Each of the 18 slots in a small motor's stator is open towards the rotor, and the wires must not come out there or touch the iron. This part closes one slot. It is drawn in from the end of the core together with the coil.

Radii are from the motor's axis. The rotor's surface is at 28.7 mm. The slot's mouth is 2.4 mm wide and ends at 30.5 mm, behind the tooth tips. There the slot opens to 6.1 mm between the flanks of its film liner, and each flank spreads outwards by 10°. The liner is 0.25 mm thick and stands 2 mm out of the 85 mm core at both ends.

Behind the part lie 110 enamelled wires of 0.65 mm, on a 460 V supply. At 6,000 motors a year we use 108,000.

The wedge has to insulate, and to take little room from the copper. I use 0.25 mm polyester film, stamped as a strip of about 14 × 89 mm and formed into a trough.

The trough's round nose points to the slot's mouth, with a radius of 3.65 mm outside. It rests just behind the tooth tips, 1.8 mm from the rotor. The trough is over 7 mm wide and the mouth only 2.4 mm, so the wires can't push it through.

From the nose, two straight legs run 2 mm along the flanks. They spread by 10° like the slot and lie on the liner, so no wire finds a gap between the two films.

At 89 mm the wedge stands 2 mm out of the core at each end, as far as the liner. Ending flush, it would leave the wires with only their enamel beside the sharp edge of the last sheet.

The part in FreeCAD (millimetres):

```python
"""Slot wedge. It shuts the slot behind the tooth tips, and laps the liner."""

from math import cos, radians, sin

import FreeCAD as App
import Part
from FreeCAD import Vector

CORE_L = 85
SLOTS = 18
LINER_T = 0.25
CUFF = 2
SLOT_CENTRE = 38.2
SLOT_R = 4.6
WEDGE_R = 3.65
WEDGE_LEG = 2
FLANK = 180 / SLOTS
WEDGE_X = SLOT_CENTRE - (SLOT_R - LINER_T - WEDGE_R) / sin(radians(FLANK))


def polar(r, angle):
    return Vector(r * cos(radians(angle)), r * sin(radians(angle)), 0)


def wedge_section(radius, leg):
    """A round nose toward the slot's mouth, with legs along its flanks."""
    root = Vector(WEDGE_X, 0, 0) + polar(radius, 90 + FLANK)
    tip = root + polar(leg, FLANK)
    low_root = Vector(root.x, -root.y, 0)
    low_tip = Vector(tip.x, -tip.y, 0)
    legs = Part.makePolygon([root, tip, low_tip, low_root])
    nose = Part.Arc(low_root, Vector(WEDGE_X - radius, 0, 0), root).toShape()
    return Part.Face(Part.Wire(legs.Edges + [nose]))


length = CORE_L + 2 * CUFF
outer = wedge_section(WEDGE_R, WEDGE_LEG).extrude(Vector(0, 0, length))
inner = wedge_section(WEDGE_R - LINER_T, WEDGE_LEG + 1).extrude(Vector(0, 0, length))
wedge = outer.cut(inner)

result = wedge.translated(Vector(0, 0, -length / 2))
Part.show(result)
```
